The buyer of our robot vacuum changes its felt filter by hand, and this ring holds the felt down and seals its edge. Heights are from the platform that the filter stands on, in mm.

A raised collar on the platform has straight sides and round ends. It measures 85.2 x 58.2 outside, with a top face 2.1 wide at height 2.8. The felt, 84 x 57 and 1 thick, lies on it and should be squeezed by about a fifth. As much felt as possible must stay open to the air.

A lid closes at height 7.5. On one long side its lip leaves 31.6 from the collar's centre line.

Suction pulls the felt down with some 200 Pa; the ring must stay put when the robot is turned over and shaken out. It meets dust and fingers. We need 200,000 a year.

A ring that the buyer pulls off and pushes on should need no clips, so I let the material grip. It is moulded in TPE, 84.4 x 57.4 inside. That is 0.8 under the collar, so it goes on slightly stretched and holds when the robot is tipped out. A 0.5 chamfer round the lower edge helps it find the collar.

The skirt is 1.3 thick and stops 0.3 above the platform, so it never bottoms before the felt is squeezed. A flange 1.2 thick turns in over the felt at height 3.6. The collar's top is at 2.8, which leaves 0.8 for the 1 mm felt: the fifth that was asked.

The flange's opening is 81 x 54. It covers no more felt than the collar's own top face already does.

Two upright tabs, 6 long and 1.4 thick at their edge, stand at the ends as finger grips. They rise to 0.3 under the lid.

CAD program (FreeCAD, mm):

```python
"""Filter ring. A soft frame, stretched over the collar, that squeezes the felt's edge by a fifth. Its two grips reach up to the lid.
z is measured from the ground under the robot, so the platform lies at z = 49.9."""

import FreeCAD as App
import Part
from FreeCAD import Vector
from math import radians, tan

WALL, THIN = 1.6, 1.4  # housing, inner mouldings
DRAFT = 1.0
TOP_Z = 59
PLATFORM_Z = 49.9
FILTER_L = 85
FILTER_W = 58
FILTER_T = 1
FILTER_LAND = 2
FILTER_Z = 52.7


def lean(height, angle=DRAFT):
    return height * tan(radians(angle))


def pad(w, h, at, z):
    """A rectangular wire at height z."""
    corners = [Vector(at[0] + i * w / 2, at[1] + j * h / 2, z) for i, j in ((1, 1), (-1, 1), (-1, -1), (1, -1))]
    return Part.makePolygon(corners + corners[:1])


def rib(x, length, z0, z1, t=1.0):
    """A rib along y that stands on z0 and is t thick at its edge, z1."""
    slope = 2 * lean(z1 - z0, 0.6)
    root = pad(t + slope, length, (x, 0), z0)
    edge = pad(t, length - slope, (x, 0), z1)
    return Part.makeLoft([root, edge], True, True)


RING_Z, RING_T, RING_STRETCH = (PLATFORM_Z + 0.3, FILTER_Z + 0.8 * FILTER_T), 1.2, 0.4

(low, under), grip = RING_Z, FILTER_L / 2 - 0.3
top = under + RING_T

# radii of the round ends, whose centres lie at x = -centre and x = centre
centre = (FILTER_L - FILTER_W) / 2
outer = FILTER_W / 2 + THIN - RING_STRETCH
inner = FILTER_W / 2 + 0.1 - RING_STRETCH
mouth = FILTER_W / 2 + 0.6 - RING_STRETCH
land = FILTER_W / 2 - FILTER_LAND

# the 45 degree lead-in ends where it meets the drafted inner wall
lead = (mouth - inner) / (1 - lean(1))

section = [
    (outer, low),
    (outer - lean(top - low), top),
    (land, top),
    (land, under),
    (inner - lean(under - low), under),
    (mouth - lead, low + lead),
    (mouth, low),
]
points = [Vector(centre, -r, z) for r, z in section]
profile = Part.Face(Part.makePolygon(points + points[:1]))

end = profile.revolve(Vector(centre, 0, 0), Vector(0, 0, 1), 180)
side = profile.translated(Vector(-2 * centre, 0, 0)).extrude(Vector(2 * centre, 0, 0))
halves = [end, side] + [s.rotated(Vector(0, 0, 0), Vector(0, 0, 1), 180) for s in (end, side)]
ring = halves[0].multiFuse(halves[1:]).removeSplitter()

ring = ring.multiFuse([rib(s * grip, 6, top, TOP_Z - WALL - 0.3, 1.4) for s in (1, -1)]).removeSplitter()

result = ring
Part.show(result)
```
